An operator's tablet, with an emergency stop near its top, leans in a holder at the front edge of a cabinet. The part wanted here carries the holder.

- Cabinet top: four M4 threads, in two rows 36 mm apart front to back, each pair 170 mm apart across.
- Holder: its back leans 27° from upright, away from the operator. Four M4 screws enter through it from the front, 90 mm apart across. Measured from the front row of cabinet threads, the lower pair is 74 mm up and 5 mm forward, the upper pair 154 mm up and 35 mm back.
- The back of the support cannot be reached with a spanner once the holder is on.
- A blow on the stop button gives 200 N square to the holder, 172 mm up the slope from the lower pair.
- Indoors, wiped often; black. 100 a year.

One folded sheet does the job: a foot on the cabinet and a leg bent through 117°, so that it leans back by 27°. It is laser-cut S235, powder coated black, which also protects it from wiping.

The blow decides the thickness. It bends the root of the 150 mm wide leg with about 200 × 247 = 49,400 N mm. At 4 mm the stress is 49,400 / 400 = 124 MPa, about half of yield. At 3 mm it would be 220 MPa, with almost nothing in hand.

The foot is 190 mm wide, so the screws 170 mm apart sit outside the leg, where a key comes straight down. The leg is 180 mm long and reaches past the upper pair of screws. Its four holes take pressed-in M4 nuts, so nobody has to hold a nut behind it.

The part in FreeCAD (millimetres):

```python
"""Pendant bracket. The origin lies on the cabinet top, 30 mm in front of the front row of threads; x runs toward the operator."""

import FreeCAD as App
import Part
from FreeCAD import Vector

CLEAR = {3: 3.4, 4: 4.5, 5: 5.5, 6: 6.6, 8: 9}
CLINCH_HOLE = 5.4
HOLDER_LEAN = 27
BRACKET_SHEET = 4
BRACKET_FOOT = (80, 190)
BRACKET_LEG = (180, 150)
BRACKET_SCREWS = [(x, y) for x in (-66, -30) for y in (-85, 85)]
HOLDER_SCREWS = [(s, y) for s in (70, 160) for y in (-45, 45)]


def bend_radius(thickness):
    return thickness if thickness < 3 else 4


def setback(thickness):
    return thickness + bend_radius(thickness)


def panel(length, width, thickness, start=0):
    """A flat plate from x = start, centred on y."""
    return Part.makeBox(length, width, thickness, Vector(start, -width / 2, 0))


def drill(plate, diameter, points, thickness):
    return plate.cut([Part.makeCylinder(diameter / 2, thickness + 2, Vector(x, y, -1)) for x, y in points])


t = BRACKET_SHEET
angle = 90 + HOLDER_LEAN
bend_center = Vector(0, 0, setback(t))
bend_axis = Vector(0, -1, 0)

foot = panel(BRACKET_FOOT[0] - 6, BRACKET_FOOT[1], t, -BRACKET_FOOT[0])
foot = foot.makeFillet(8, [e for e in foot.Edges if e.BoundBox.ZLength > t / 2])
foot = foot.fuse(panel(10, BRACKET_LEG[1], t, -10))
foot = drill(foot, CLEAR[4], BRACKET_SCREWS, t)

w = BRACKET_LEG[1]
edge = Part.Face(Part.makePolygon([Vector(0, y, z) for y, z in ((-w / 2, 0), (w / 2, 0), (w / 2, t), (-w / 2, t), (-w / 2, 0))]))
bend = edge.revolve(bend_center, bend_axis, angle)

# the leg is drilled flat, then swung up about the axis of the bend
leg = drill(panel(*BRACKET_LEG, t), CLINCH_HOLE, HOLDER_SCREWS, t)
leg = leg.rotated(bend_center, bend_axis, angle)

result = foot.multiFuse([bend, leg]).removeSplitter()
Part.show(result)
```
